In the middle of a hollow robot joint, wires must be kept off a motor shaft that spins at up to 2083 rpm. The same piece carries the joint's output angle to a sensor at the far end, so it turns with the output, up to 175° each way.

Datum z = 0 is the output flange's mounting face, 4 mm behind the front of its spigot. From there a Ø46 bore, 17 mm deep, holds one end, bonded. The spinning parts round it have a bore of Ø52. At the back a fixed acetal bush, Ø46 inside, stands from z = 264 to 272; it shrinks by 0.09 mm on the diameter at 0 °C. Behind it sits a magnetic ring, bore Ø45, from z = 273 to 278, held by two M3 set screws and shifted up to 0.8 mm when it is set.

Three Ø7 wires and one Ø4 are drawn through one by one, with their ends on: a crimped lug 12 mm wide on one Ø7 wire, and on the others keyed plugs that also pass a Ø34 grommet. We need 400 a year.

The piece is long, thin and hardly loaded, so it starts as drawn 304 tube and only its ends are turned. Stainless needs no plating.

The tube is Ø47.625, with a 2.5 mm wall. That leaves 2.2 mm to the spinning bore all round and a Ø42.6 way for the wires, their lug and their plugs.

At the front, Ø45.94 over 17 mm leaves a 0.03 mm glue gap. The full diameter behind it forms a shoulder that stops against the flange and sets the length.

At the back the tube steps down twice. The running part is Ø45.85, from z = 263 to 272.2. Its 0.15 mm of play still leaves 0.06 at 0 °C, so the tube turns freely. The sensor ring's seat is Ø44.96 and ends at 278.8, which gives the 0.8 mm of setting on both sides. The wall there is still 1.2 mm, enough for two small set screws.

The model, in CadQuery:

```python
"""Large cable tube."""

import cadquery as cq

flange_t = 14
gear_l = 78
hub_m = 10
end_room = 16.5
bearing_w = 10
# motor and brake
stack = 50
winding = 7.5
brake_l = 32
# cable tube
tube_d = 47.625
tube_seat = 46

HUB_PILOT = 3
PLAY = 0.04
BOND, SETTING = 0.06, 0.8  # off a bonded seat's diameter; the room in which an encoder ring is set and a stack's errors are lost
BUSH_PLAY = 0.15  # off the cable tube's journal; its acetal bush takes up 0.09 of that at 0 C
LEAD_IN = 0.5
LIP_T = 2
SPRING_H = 2
PILLAR_L = 15
PLATE_T = 3.04
ENCODER_T = 5
TUBE_WALL = 2.5

tube_bore = tube_d - 2 * TUBE_WALL
z_hub = flange_t + gear_l
z_lip = z_hub + 2 + bearing_w
z_wall = z_lip + LIP_T + bearing_w
z_stack = z_wall + hub_m + 2 + winding
z_case = z_stack + stack + end_room
z_brake = z_case + bearing_w + SPRING_H + 4
z_back = z_brake + brake_l
z_plate = z_back + PILLAR_L
z_output_encoder = z_plate + PLATE_T + 5
z_tube_end = z_output_encoder + ENCODER_T + SETTING

bonded, shoulder, journal, setting = tube_seat - BOND, flange_t + HUB_PILOT, z_plate - 2, z_output_encoder - SETTING
ring, running = tube_seat - 1 - PLAY, tube_seat - BUSH_PLAY
outline = [(tube_bore, 0), (bonded, 0), (bonded, shoulder), (tube_d, shoulder), (tube_d, journal), (running, journal),
           (running, setting), (ring, setting), (ring, z_tube_end), (tube_bore, z_tube_end)]

result = (
    cq.Workplane("XZ")
    .polyline([(d / 2, z) for d, z in outline])
    .close()
    .revolve(360, (0, 0, 0), (0, 1, 0))
    .faces(">Z").edges().chamfer(0.3)
    .faces("<Z").edges(cq.selectors.RadiusNthSelector(0)).chamfer(0.3)
    .faces("<Z").edges(cq.selectors.RadiusNthSelector(-1)).chamfer(LEAD_IN)
)
```
